- Holds a thin, cup-like motor winding by one end and turns the shaft with it.
- Datum: the rear end of a fixed magnet, 23 mm across; distances run backward.
- Shaft: 6 mm, hardened, with a flat 0.4 mm deep and 6 mm long, centred at 5.5 mm.
- Winding: 24 mm bore, 29 mm outside, 46 mm long. Its rear end lies at 8 mm and the rest reaches forward round the magnet, with 0.5 mm of air on either side.
- Thirteen leads leave the winding's end at 13.2 mm radius and cross the plane at 10 mm, down to a 13 mm commutator that starts there.
- 0.14 N m peak at up to 8,000 rpm; the winding may reach 180 °C.
- The finished rotor has to be balanced, so leave somewhere for added weight.
- One per motor, 1,000 motors a year.

The winding is held at one end only, so any tilt of its seat grows along 46 mm. That decides the process: I mould the hub round the finished shaft, then turn the seat and shoulder true to the journals.

The seat is 23.97 mm across and 7 mm long. With 0.03 mm of play in the glue, the free end can lean by 0.03 / 7 x 46 = 0.2 mm, less than the 0.5 mm gap. A 26 mm shoulder squares the winding and stays inside the leads.

PPS with 40% glass keeps its shape at the winding's temperature and insulates it from the shaft. The plastic fills the shaft's flat, so the torque doesn't rest on shrinkage alone.

Between an 11 mm boss and the rim I leave only a 2.5 mm web, which keeps the sections even and the rotor light. The 2.5 mm deep groove behind the web takes balancing putty; its outer wall holds the putty in at speed.

The model, in FreeCAD:

```python
"""Commutator hub. z = 0 is its front end, 1 mm behind the magnet's rear end, and z runs backward. Moulded round the shaft, and turned on it. stock: what the moulding has more on the winding's seat and shoulder."""

import math
import FreeCAD as App
import Part
from FreeCAD import Vector

EDGE = 0.3  # usual broken edge and lead-in
MOTOR_BEARING_BORE = 6  # 626-2Z
DISC_PLAY = 0.03
WINDING_BORE = 24
DISC_SEAT_L = 7
DISC_FLANGE_D, DISC_FLANGE_T = 26, 2  # the shoulder that squares the winding
DISC_BOSS_D, DISC_RIM_BORE, DISC_WEB_T = 11, 19.6, 2.5
BALANCE_DEPTH = 2.5  # the groove in the hub's back that takes the balancing putty
SHAFT_FLAT_L, SHAFT_FLAT_DEPTH = 6, 0.4  # keys the hub to the shaft
DRAFT = 0.6
HUB_L = DISC_SEAT_L + DISC_FLANGE_T


def lean(length):
    return length * math.tan(math.radians(DRAFT))


def rims(shape, *places):
    """The circular edges at these (diameter, z)."""
    circles = [e for e in shape.Edges if isinstance(e.Curve, Part.Circle)]
    return [e for e in circles if any(abs(2 * e.Curve.Radius - d) < 1e-4 and abs(e.Curve.Center.z - z) < 1e-4 for d, z in places)]


stock = 0.0

seat, shoulder = (WINDING_BORE - DISC_PLAY) / 2 + stock, DISC_SEAT_L - stock
bore_r = MOTOR_BEARING_BORE / 2
boss_r, rim_r, back = DISC_BOSS_D / 2, DISC_RIM_BORE / 2, HUB_L - BALANCE_DEPTH
front = back - DISC_WEB_T

section = [
    (bore_r, 0), (boss_r, 0), (boss_r + lean(front), front), (rim_r - lean(front), front), (rim_r, 0), (seat, 0),
    (seat + (2 * lean(shoulder) if stock else 0), shoulder), (DISC_FLANGE_D / 2 - 2 * lean(DISC_FLANGE_T), shoulder), (DISC_FLANGE_D / 2, HUB_L),
    (rim_r, HUB_L), (rim_r - lean(BALANCE_DEPTH), back), (boss_r + lean(BALANCE_DEPTH), back), (boss_r, HUB_L), (bore_r, HUB_L)]
points = [Vector(x, 0, z) for x, z in section]
profile = Part.Face(Part.makePolygon(points + points[:1]))
hub = profile.revolve(Vector(0, 0, 0), Vector(0, 0, 1), 360)

groove_corners = rims(
    hub,
    (2 * (boss_r + lean(front)), front), (2 * (rim_r - lean(front)), front),
    (2 * (rim_r - lean(BALANCE_DEPTH)), back), (2 * (boss_r + lean(BALANCE_DEPTH)), back))
hub = hub.makeFillet(2 * EDGE, groove_corners)
if not stock:
    hub = hub.makeChamfer(EDGE, rims(hub, (2 * seat, 0)))

flat_w = MOTOR_BEARING_BORE * 2 / 3
flat = Part.makeBox(
    2 * SHAFT_FLAT_DEPTH, flat_w, SHAFT_FLAT_L,
    Vector(bore_r - SHAFT_FLAT_DEPTH, -flat_w / 2, (HUB_L - SHAFT_FLAT_L) / 2))  # fills the shaft's flat
hub = hub.fuse(flat).removeSplitter()

result = hub
Part.show(result)
```
